A motor-driven socket tightens and loosens bolts on an overhead line. This part carries its gearhead on a linear carriage. Heights are from the carriage's top; y runs backward from the gearhead's mounting face.

- Carriage: 60 mm wide, M4 threads at 45 mm across and 20 mm along, centred at y = 16 mm.
- Gearhead: 60 mm across, behind the mounting face, axis at 60 mm height. Pilot 25 mm, four M5 on a 48 mm circle.
- Feed nut: axis at 22.5 mm height, flange against the same face. Body 8 mm across, two M3 threads 14 mm apart.
- Socket: its rear end turns 9 mm in front of the mounting face.
- Loads: 49 N m about the gearhead's axis; 130 N of feed.
- Rain.
- 80 a year.

The carriage is level and the gearhead's face upright, so the part is an L. Aluminium angle with legs of 90 and 40 mm, 8 mm thick, already has that shape. It is sawn 60 mm long, as wide as the carriage.

Only the foot's underside is milled, by 1.5 mm, so that the gearhead stands square to the rail. That leaves a 6.5 mm sole and a height of 88.5 mm.

The upright leg is 8 mm thick, which leaves 1 mm before the turning socket. It has a reamed 25 mm bore for the pilot, four M5 clearance holes and, below, the nut's hole with its two screws. Gearhead and nut share the rear face, so the feed pushes close under the socket.

The torque acts in the plane of this leg: 49,000 / (8 × 60² / 6) = 10 MPa at its root. The feed bends it where the nut's holes leave 45 mm of width: 130 × 37.5 / (45 × 8² / 6) = 10 MPa. Stiffness is what the thickness buys.

The model, in build123d:

```python
"""Runner bracket. The carriage's top is at z = -46, and the gearhead's mounting face at y = -98."""

from collections import namedtuple
from math import cos, hypot, radians, sin, tan
from build123d import *

LEAD = 0.5  # how far above its face each hole's cut starts
CLEARANCE = {2.5: 2.9, 3: 3.4, 4: 4.5, 5: 5.5, 6: 6.6, 8: 9, 10: 11, 12: 13.5}
HEAD = {2.5: 4.5, 3: 5.5, 4: 7, 5: 8.5, 6: 10, 8: 13, 10: 16, 12: 18}  # ISO 4762
DRILL_POINT = 118
WIRE_Y = -148
WIRE_Z = 36
BOLT_Z = WIRE_Z - 22  # the dropper clamp's bolt
CLAMP_CHEEK = 8
PLATE_Z = -62
Guide = namedtuple("Guide", "rail screws carriage skirt holes thread")
FEED_GUIDE = Guide((82, 42, 9.5), ((-11.5, 11.5), (-20, 20)), (54.8, 60, 16), 3.4, (45, 20), 4.2)
HOLDER_GUIDE = Guide((170, 15, 16.2), ((0,), (-60, 0, 60)), (58.2, 34, 24), 4.1, (26, 26), 6)
STROKE = 25
FEED = (1 - STROKE, 1)
BRACKET_W, BRACKET_FOOT, BRACKET_H, BRACKET_WALL, BRACKET_SOLE = 60, 40, 88.5, 8, 6.5  # cut from angle, whose foot is faced
SOCKET_LENGTH = 32
SOCKET_Z = BRACKET_WALL + 1
RUNNER_FACE = WIRE_Y + CLAMP_CHEEK + FEED[1] + SOCKET_LENGTH + SOCKET_Z
RUNNER_Y = RUNNER_FACE + 16  # its carriage
PUSH_Z = -23.5
NUT_D = 8
NUT_HOLES = 14
Holes = namedtuple("Holes", "places d depth through tap thread recess sink ream fine", defaults=(False, 0, 0, None, 0, False, 0))


def passing(places, m, depth, counterbore=0, sink=0):
    """Clearance holes, plain, counterbored or countersunk."""
    return Holes(list(places), CLEARANCE[m], depth, True, recess=(HEAD[m] + 1, counterbore) if counterbore else None, sink=sink)


def drilled(places, d, depth, through=True):
    return Holes(list(places), d, depth, through)


def reamed(places, d, depth, through=True):
    return Holes(list(places), d, depth, through, ream=True)


def drill(*patterns):
    """Cuts patterns of holes into the part being built; each hole goes down its place's z."""
    for h in patterns:
        r = h.d / 2
        side = [(r, 0), (r, -h.depth)]
        if h.tap:
            side = [(h.tap / 2, 0), (h.tap / 2, -h.thread)] + ([] if h.through else [(r, -h.thread), (r, -h.depth)])
        if h.recess:
            side[:1] = [(h.recess[0] / 2, 0), (h.recess[0] / 2, -h.recess[1]), (r, -h.recess[1])]
        if h.sink:
            side[:1] = [(h.sink / 2, 0), (r, r - h.sink / 2)]
        tip = -h.depth - (0 if h.through else r / tan(radians(DRILL_POINT / 2)))
        with Locations(*h.places):
            add(spun([(0, LEAD), (side[0][0] + LEAD * bool(h.sink), LEAD), *side[1:], (0, tip)]), mode=Mode.SUBTRACT)


def chamfered(points):
    """An outline whose corners (u, v, size) are broken."""
    out = []
    for before, here, after in zip(points[-1:] + points[:-1], points, points[1:] + points[:1]):
        if len(here) == 2:
            out.append(here)
            continue
        for other in (before, after):
            share = here[2] / hypot(other[0] - here[0], other[1] - here[1])
            out.append((here[0] + (other[0] - here[0]) * share, here[1] + (other[1] - here[1]) * share))
    return out


def half_section(points):
    """The face (radius, z) that a round part is revolved from."""
    return Face(Wire.make_polygon([(r, 0, z) for r, z in chamfered(list(points))]))


def spun(points):
    return Solid.revolve(half_section(points), 360, Axis.Z)


def outline(points, plane=Plane.XY):
    """A sketch of straight lines, whose corners (u, v, radius) are rounded."""
    with BuildSketch(plane) as sketch:
        Polygon(*[p[:2] for p in points], align=None)
        for u, v, r in (p for p in points if len(p) == 3):
            fillet(sketch.vertices().sort_by_distance((u, v, 0))[0], r)
    return sketch.sketch


def polar(r, angle, z=0):
    return (r * cos(radians(angle)), r * sin(radians(angle)), z)


UP = Rot(0, 0, 0)
FRONT = Rot(90, 0, 0)


def circle_of(d, count, z, facing=UP, start=0):
    return [Pos(polar(d / 2, start + 360 * k / count, z)) * facing for k in range(count)]


def grid(xs, ys, zs, facing=UP):
    return [Pos(x, y, z) * facing for x in xs for y in ys for z in zs]


def both(value, about=0):
    return (about - value, about + value)


def each(frames, places):
    return [frame * place for frame in frames for place in places]


def carriage_places(guide, over=0):
    return grid(both(guide.holes[0] / 2), both(guide.holes[1] / 2), [guide.carriage[2] + over])


SLIDE_Z, HOLDER_SLIDE_Z = (PLATE_Z + guide.carriage[2] for guide in (FEED_GUIDE, HOLDER_GUIDE))
RUNNER_PILOT, RUNNER_CIRCLE, RUNNER_M = 25, 48, 5


def runner_places(y):
    return [Pos(0, y, BOLT_Z) * FRONT * place for place in circle_of(RUNNER_CIRCLE, 4, 0, start=45)]


def nut_holes(face, thickness):
    """For a lead nut, from the side that its flange doesn't lie on: the screws, and the body."""
    return [passing(each([face], grid(both(NUT_HOLES / 2), [0], [0])), 3, thickness), drilled([face], NUT_D, thickness)]


def runner_bracket_holes():
    front = RUNNER_FACE - BRACKET_WALL
    return [passing(each([Pos(0, RUNNER_Y, PLATE_Z)], carriage_places(FEED_GUIDE, BRACKET_SOLE)), 4, BRACKET_SOLE), passing(runner_places(front), RUNNER_M, BRACKET_WALL),
            *nut_holes(Pos(0, front, PUSH_Z) * FRONT, BRACKET_WALL), reamed([Pos(0, front, BOLT_Z) * FRONT], RUNNER_PILOT, BRACKET_WALL)]


front = RUNNER_FACE - BRACKET_WALL
foot, top, heel = SLIDE_Z + BRACKET_SOLE, SLIDE_Z + BRACKET_H, front + BRACKET_FOOT
with BuildPart() as bracket:
    extrude(outline([(front, SLIDE_Z), (heel, SLIDE_Z), (heel, foot), (RUNNER_FACE, foot), (RUNNER_FACE, top), (front, top)], Plane.YZ), BRACKET_W / 2, both=True)
    drill(*runner_bracket_holes())

result = bracket.part
```
